- One of the four screws that hold a hobby servo to an arm. It also carries the soft buffer on which the robot's lever lands. 75 a year, indoors.
- Datum: top of the servo's flange, on the screw's axis, up being away from the arm.
- Below: 2.5 mm of flange, then the arm, both with 4.5 holes. An M4 nut, held from turning, lies from 15.7 to 18.9 down.
- Buffer: polyurethane tube, 6 outside, 4 bore, 3 long, its lower end 3.1 up. It is pushed on by hand and must stay on.
- A 3 mm steel pin, parallel to the screw and reaching down to 3.6 up, presses sideways on the buffer with up to 79 N.
- If the buffer is crushed, the pin must meet metal before its axis comes within 3.5 of the screw's axis.
- The servo's case wall stands 4 from the axis; the lever's horn sweeps past 7.4 up.

The screw has to clamp, hold a buffer and act as a hard stop within 7.4 mm of height. No standard screw does that, so it is turned from stainless 303 bar.

The head is 7 across and 3.1 high: it clears the case wall by 0.5 and seats the buffer. Above it a 4 mm neck fits the tube's bore, and a 4.8 lip, 0.7 thick, keeps the tube on. The lip is also the hard stop: it meets the pin at 2.4 + 1.5 = 3.9 between axes, before the 3.5 limit. The top lies 6.8 up, 0.6 under the horn.

Under the head a plain 4.4 shank, 11 long, fills the holes closely. The pin's 79 N acts about 7.35 above the arm's face, which gives 581 N mm over 8.4 mm³, or 69 MPa; 303 carries that easily.

As the nut can't be turned, the drive is at the top: a socket for a 2 mm hex key, 2.5 deep, broached into a drilled pilot.

The part in FreeCAD (millimetres):

```python
"""Stop screw. Its head bears on z = 0, like that of the servo's other screws."""

import math

import FreeCAD as App
import Part
from FreeCAD import Vector

EDGE_BREAK = 0.3
STOP_HEAD_D = 7
STOP_SHANK_D = 4.4
STOP_SHANK_L = 11
BUFFER_BORE = 4
BUFFER_L = 3
LIP_D, LIP_T = 4.8, 0.7  # keeps the buffer on, and stops the pin at 3.9 between axes if the buffer is crushed
STOP_KEY, STOP_KEY_DEPTH, STOP_KEY_PILOT_DEPTH = 2.05, 2.5, 3  # for a 2 mm hex key
ROD_CHAMFER = 0.6
PAN_SCREWS = {3: (5.6, 2.4, 20), 4: (8, 3.1, 20)}  # ISO 7045: head diameter, head height, length
M4 = 4

_, head_h, length = PAN_SCREWS[M4]
top = head_h + BUFFER_L + LIP_T

screw = Part.makeCylinder(STOP_HEAD_D / 2, head_h).multiFuse([
    Part.makeCylinder(BUFFER_BORE / 2, top),
    Part.makeCylinder(LIP_D / 2, LIP_T, Vector(0, 0, top - LIP_T)),
    Part.makeCylinder(STOP_SHANK_D / 2, STOP_SHANK_L, Vector(0, 0, -STOP_SHANK_L)),
    Part.makeCylinder(M4 / 2, length, Vector(0, 0, -length)),
]).removeSplitter()

tip = [e for e in screw.Edges if abs(e.CenterOfMass.z + length) < 1e-4]
screw = screw.makeChamfer(ROD_CHAMFER, tip)
rim = [e for e in screw.Edges if abs(e.CenterOfMass.z - top) < 1e-4]
screw = screw.makeChamfer(EDGE_BREAK, rim)

key_r = STOP_KEY / 2 / math.cos(math.radians(30))
corners = [
    Vector(key_r * math.cos(math.radians(60 * i)), key_r * math.sin(math.radians(60 * i)), top)
    for i in range(6)
]
hexagon = Part.Face(Part.makePolygon(corners + corners[:1]))
screw = screw.cut(hexagon.extrude(Vector(0, 0, -STOP_KEY_DEPTH)))
screw = screw.cut(
    Part.makeCylinder(STOP_KEY / 2, STOP_KEY_PILOT_DEPTH, Vector(0, 0, top - STOP_KEY_PILOT_DEPTH))
)

result = screw.removeSplitter()
Part.show(result)
```
